A heading sensor with a compass sits in its own small pressure pod on an underwater vehicle, and the pod needs a removable lid that also carries the sensor. The pod's aluminium body has a 28 mm bore, 50 mm deep, in a flange 46 mm across with eight M3 threads, 6 mm deep, on a 38 mm circle; the sensor measures 20 x 12 x 22 mm, is glued by its 20 x 12 mm end, and needs 15 mm behind it for its lead. The lid must stay tight at 15 bar in sea water and must not disturb the compass, and 30 are made a year.

Where the seal goes decides the shape. Between the bore and the screw holes only about 3 mm of flange face remain, too little for a groove with sound lands. So the seal sits on a spigot inside the bore.

The lid is turned from 6061, which is not magnetic, then drilled and anodised. The spigot is 27.9 mm across and 8 mm long. Its groove, 2.1 mm wide and 1.15 mm deep, squeezes a 1.5 mm O-ring to 1.2 mm, or by 20 %.

The spigot's flat end carries the sensor, which then reaches 30 mm into the bore and leaves 20 mm for the lead.

The flange is 46 mm across and 5 mm thick. At 15 bar the water presses the lid on with 1.5 x 616 = 920 N, so the screws only hold it in air. With the solid spigot the middle is 13 mm thick, and bending stays near 2 MPa.

The part in CadQuery (millimetres):

```python
"""Pod cover."""

import cadquery as cq

CLEAR = {2: 2.4, 2.5: 2.9, 3: 3.4, 4: 4.5, 5: 5.5, 6: 6.6}
POD_FLANGE = (46, 10)
POD_COVER_T = 5
POD_PCD = 38
POD_SCREWS = 8
POD_BORE = 28
POD_SPIGOT = 8


def groove(r, z, width, depth):
    """Corners of an O-ring groove in an outside diameter, toward -z."""
    return [(r, z + width / 2), (r - depth, z + width / 2), (r - depth, z - width / 2), (r, z - width / 2)]


POD_GROOVE = (-4, 2.1, 1.15)

rim, r = POD_FLANGE[0] / 2, POD_BORE / 2 - 0.05
cover = (
    cq.Workplane("XZ")
    .polyline([(0, POD_COVER_T), (rim - 0.8, POD_COVER_T), (rim, POD_COVER_T - 0.8), (rim, 0.3), (rim - 0.3, 0), (r, 0), *groove(r, *POD_GROOVE),
               (r, 0.8 - POD_SPIGOT), (r - 0.5, -POD_SPIGOT), (0, -POD_SPIGOT)])
    .close()
    .revolve(360, (0, 0, 0), (0, 1, 0))
    .copyWorkplane(cq.Workplane("XY", origin=(0, 0, POD_COVER_T)))
    .polarArray(POD_PCD / 2, 0, 360, POD_SCREWS)
    .hole(CLEAR[3])
)

result = cover
```
